A flap closes the live terminals at each end of an electricity meter and is locked by a wire seal; 400,000 a year are needed. Datum: x and y from the sealing screw's axis, y toward the meter's end, z from the meter's back, in mm.

- Bay: 30.9 wide, from y -14.5 to 13, deck at z 43.5, ending at y 7.8. Nothing may stand above z 49.
- Hinge: grooves 2.2 high in both side cheeks, axis y -11.45, z 46.25, bottoms at x ±16.35. Opens 90°.
- Two ramps, 0.5 high, on the deck at x ±5 hold the hinge in.
- Screw: M3 x 8, head 5 across and 4 high, cross-drilled 1.2 at 1.2 above its underside; neck 2.3, thread on the last 3.2 only. It enters an insert at z 40.5 and must stay with the open flap.
- Deck channel: 8.4 wide, floor z 42.6, running from the screw to the end.
- The seal wire must thread from above with the flap shut.

The flap must insulate, resist flame and spring over the hinge ramps, so it is moulded in PC-ABS V0 with 1.6 mm walls. Its hinge end is a half round of 2.75 mm radius about the pins, so it turns on the deck without lifting.

The screw's head sits in a well 4.2 mm deep, just below the surface, on a floor 2.2 mm thick. Part of that floor is a lip 0.9 mm thick with a 2.7 mm bore. The M3 thread is driven through it once; afterwards the 2.3 mm neck slides freely and the screw can't fall out.

A sloping groove leads the seal wire down to the head's cross hole. It passes under a short bridge and comes up through an opening 3 mm wide. Core and cavity meet under the bridge, and the mould parts through the pins, so neither needs a slide. The two knuckles that catch behind the ramps are round below the pins' axis, but their side toward the screw runs straight up from z 46.25 to the ceiling at z 47.4. A full round would narrow toward the ceiling and leave an undercut of 0.26 mm on the core.

A rib near the outer end closes on the deck, and its tongue fills the channel.

The model, in CadQuery:

```python
"""Terminal cover."""

from math import radians, tan
import cadquery as cq

HEIGHT = 100
SHOULDER = 49
SKIN = 1.6
RIB = 1.2
EDGE = 0.7
ROOT = 0.5
DRAFT = 0.5
PLAY = 0.2
BODY = 90
DECK = 43.5
SEAT_T = 2.2
COVER_W, COVER_L, SEAL_Y, WELL_D, PIVOT_D = 30.3, 27, 37, 5.5, 2
GROOVE_END, GROOVE_W, BRIDGE_END, OPENING_END, OPENING_W = 9, 2, 5, 11, 3
WELL_DEPTH, WAY_DEPTH, KEEPER_D, KEEPER_T = 4.2, 3.8, 2.7, 0.9
PIVOT_L = 1
KNUCKLE_X = 5
SEAL_D = 3
BOSS_D = 8
SEAL_Z = SHOULDER - WELL_DEPTH - SEAT_T  # foot of the cover's boss, which slides in along a channel in the deck
COVER_Y = (HEIGHT - COVER_L) / 2 - PLAY - SEAL_Y  # the cover's middle, from its screw
KNUCKLE_R = (SHOULDER - DECK) / 2
PIVOT_Y, PIVOT_Z = SEAL_Y + COVER_Y - COVER_L / 2 + KNUCKLE_R, DECK + KNUCKLE_R


def lean(height):
    """How much narrower the draft makes a block over this height."""
    return 2 * abs(height) * tan(radians(DRAFT))


def prism(outline, z0, z1, place, draft):
    """The outline extruded at the place, from z0 to z1, narrowing toward z1."""
    solid = outline.extrude(abs(z1 - z0), taper=draft)
    if z1 < z0:
        solid = solid.rotate((0, 0, 0), (1, 0, 0), 180)
    return solid.translate((place[0], place[1], z0))


def block(w, l, z0, z1, place=(0, 0), r=0, draft=DRAFT):
    if r:
        outline = cq.Workplane("XY").placeSketch(cq.Sketch().rect(w, l).vertices().fillet(r))
    else:
        outline = cq.Workplane("XY").rect(w, l)
    return prism(outline, z0, z1, place, draft)


def post(d, z0, z1, place=(0, 0), draft=DRAFT):
    return prism(cq.Workplane("XY").circle(d / 2), z0, z1, place, draft)


def profile(plane, points, width):
    """A polygon, extruded evenly to both sides of its plane."""
    return cq.Workplane(plane).polyline(points).close().extrude(width / 2, both=True)


def cover_room():
    room = block(COVER_W - 2 * SKIN, COVER_L - 2 * SKIN, DECK, SHOULDER - SKIN, (0, COVER_Y), r=EDGE)
    return room.faces(">Z").edges().fillet(ROOT)


def seal_way():
    """The seal wire runs down the groove, through the screw in its well, under the bridge and up the opening."""
    bottom = SHOULDER - WAY_DEPTH
    return (
        post(WELL_D, SHOULDER, SHOULDER - WELL_DEPTH)
        .union(profile("XZ", [(-GROOVE_END, SHOULDER), (-WELL_D / 2, bottom), (0, bottom), (0, SHOULDER)], GROOVE_W))
        .union(profile("XZ", [(BRIDGE_END, SHOULDER), (BRIDGE_END, bottom), (OPENING_END, SHOULDER)], OPENING_W))
    )


def cover_ribs():
    """Knuckles that stand behind the deck's ramps, and the trough under the seal wire's way."""
    ceiling, pivot = SHOULDER - SKIN, PIVOT_Y - SEAL_Y
    radius = KNUCKLE_R - PLAY / 4
    # Round, but straight above the axis on the side toward the screw, so that the core draws out
    barrel = (
        cq.Workplane("YZ", origin=(0, pivot, PIVOT_Z))
        .moveTo(0, radius)
        .hLine(radius)
        .vLine(-radius)
        .threePointArc((-radius, 0), (0, radius))
        .close()
        .extrude(COVER_W / 2, both=True)
    )
    knuckles = (
        block(RIB, COVER_L, ceiling, DECK, (KNUCKLE_X, pivot))
        .union(block(RIB, COVER_L, ceiling, DECK, (-KNUCKLE_X, pivot)))
        .intersect(barrel)
    )
    trough = block(COVER_W, OPENING_W + 2 * RIB, ceiling, DECK).intersect(
        profile("XZ", [(-GROOVE_END, ceiling), (-WELL_D / 2, DECK), (BRIDGE_END + RIB, DECK), (OPENING_END, ceiling)], COVER_L)
    )
    return knuckles.union(trough)


ceiling, pivot = SHOULDER - SKIN, PIVOT_Y - SEAL_Y
cover = (
    cq.Workplane("YZ")
    .moveTo(pivot, DECK)
    .hLine(COVER_L - KNUCKLE_R)
    .vLine(2 * KNUCKLE_R)
    .hLine(KNUCKLE_R - COVER_L)
    .threePointArc((pivot - KNUCKLE_R, PIVOT_Z), (pivot, DECK))
    .close()
    .extrude(COVER_W / 2, both=True)
    .edges("(not |X) or >Y")
    .fillet(EDGE / 2)
    .cut(cover_room())
)
# Pivot pins
for x in (COVER_W / 2, -COVER_W / 2):
    pin = cq.Workplane("YZ", origin=(x, pivot, PIVOT_Z)).circle(PIVOT_D / 2).extrude(PIVOT_L, both=True)
    cover = cover.union(pin)
# Ribs, of which one shuts on the deck's edge and in its channel; the screw's boss; the opening under the bridge
cover = (
    cover.union(cover_ribs())
    .union(block(COVER_W - SKIN, RIB, ceiling, DECK, (0, BODY / 2 - RIB - SEAL_Y)))
    .union(block(BOSS_D, RIB - lean(ceiling - DECK), DECK, SEAL_Z, (0, BODY / 2 - RIB - SEAL_Y)))
    .union(post(BOSS_D, ceiling, SEAL_Z))
    .cut(block(OPENING_W, OPENING_W, SEAL_Z, ceiling, (BRIDGE_END - OPENING_W / 2 + PLAY / 2, 0)))
    .cut(seal_way())
)
# The screw's thread is driven through this lip once; then its neck slides in it, captive
cover = cover.cut(post(KEEPER_D, DECK, SHOULDER, draft=0)).cut(
    post(SEAL_D + PLAY, SEAL_Z, SHOULDER - WELL_DEPTH - KEEPER_T)
)

result = cover
```
